A hydraulic ram swings the side wing of a tractor's blade. Its base eye turns on an upright pin held between two equal plates, one above and one below. This is one of those plates.

- Datum: the pin's axis. The steel face that carries the plates is 23.4 mm behind it.
- Pin diameter 20 mm. The eye is 66 mm high and 44 mm across.
- The ram pushes with up to 19.6 kN and pulls with up to 18.4 kN, 37 to 39 degrees outward from straight ahead. Each plate takes half.
- The carrying face ends 50 mm outboard of the pin and 10.5 mm above the upper plate's lower side.
- The pin's head, 36 mm across, bears on the upper plate.
- Outdoors, greased pivot, frequent reversals.
- Two per ram and two rams per machine: 400 a year.

Half of 19.6 kN is 9.8 kN on each plate. In 9.53 mm plate the pin presses with 9,800 / (20 x 9.53) = 51 MPa, which is modest for a joint that reverses often. That thickness also stays inside the 10.5 mm available above.

The force comes at an angle, so the root is made wide. It is 96 mm long at the weld and narrows to a rounded nose 27 mm ahead of the pin. This leaves 17 mm of plate beyond the hole, and a tear-out stress of about 30 MPa. The outline is symmetrical, so one shape serves above and below, left and right. Its half width of 48 mm fits the face's 50.

A plain edge at the root would leave no room for the welds. Above the upper plate only 1 mm of the face is left, too little for a fillet. Between the plates the eye turns 1.4 mm from the face, so a fillet behind it would foul it. So the root has a 5 mm bevel at 45 degrees along the side away from the eye, which is filled with weld and ground flush. The bevel ends 18.4 mm behind the pin's axis, and the pin's head reaches 18 mm. On the eye's side, 5 mm fillets run in from both ends of the root and stop 15 mm short of the pin's centre line. The lower plate is the same piece turned over.

The plate is laser-cut from S355, bevelled and welded on. The 20 mm hole is then drilled and reamed in line with its twin, because welding would pull two finished holes out of line. Powder coat follows, with the reamed holes plugged, because the coat would close them on the pin.

The part in build123d (millimetres):

```python
"""Clevis plate."""

from build123d import *

PL6 = 6.35
PL10 = 9.53
PL16 = 15.88
HULL_FRONT = 940
THRUST_GAP = 0.4
CARRIAGE_X = HULL_FRONT + THRUST_GAP + PL6
CARRIAGE_FACE = CARRIAGE_X + PL16
PIN_D = 20
RAM_BASE = (986, 370)
ROOT_BEVEL = 5


def outline(*corners, mode=Mode.ADD):
    """A polygon in the open sketch, through corners (u, v) or (u, v, radius)."""
    face = Face(Wire.make_polygon([c[:2] for c in corners]))
    for u, v, radius in (c for c in corners if len(c) > 2):
        face = face.fillet_2d(radius, [face.vertices().sort_by_distance((u, v, 0))[0]])
    add(face, mode=mode)


def holes(diameter, places):
    with Locations(*places):
        Circle(diameter / 2, mode=Mode.SUBTRACT)


with BuildPart() as part:
    with BuildSketch():
        root = CARRIAGE_FACE - RAM_BASE[0]
        outline((root, -48), (root + 10, -48, 6), (27, -20, 18), (27, 20, 18), (root + 10, 48, 6), (root, 48))
        holes(PIN_D, [(0, 0)])
    extrude(amount=PL10 / 2, both=True)
    chamfer(part.edges().group_by(Axis.X)[0].sort_by(Axis.Z)[-1], ROOT_BEVEL)  # for the weld, on the side away from the eye

result = part.part
```
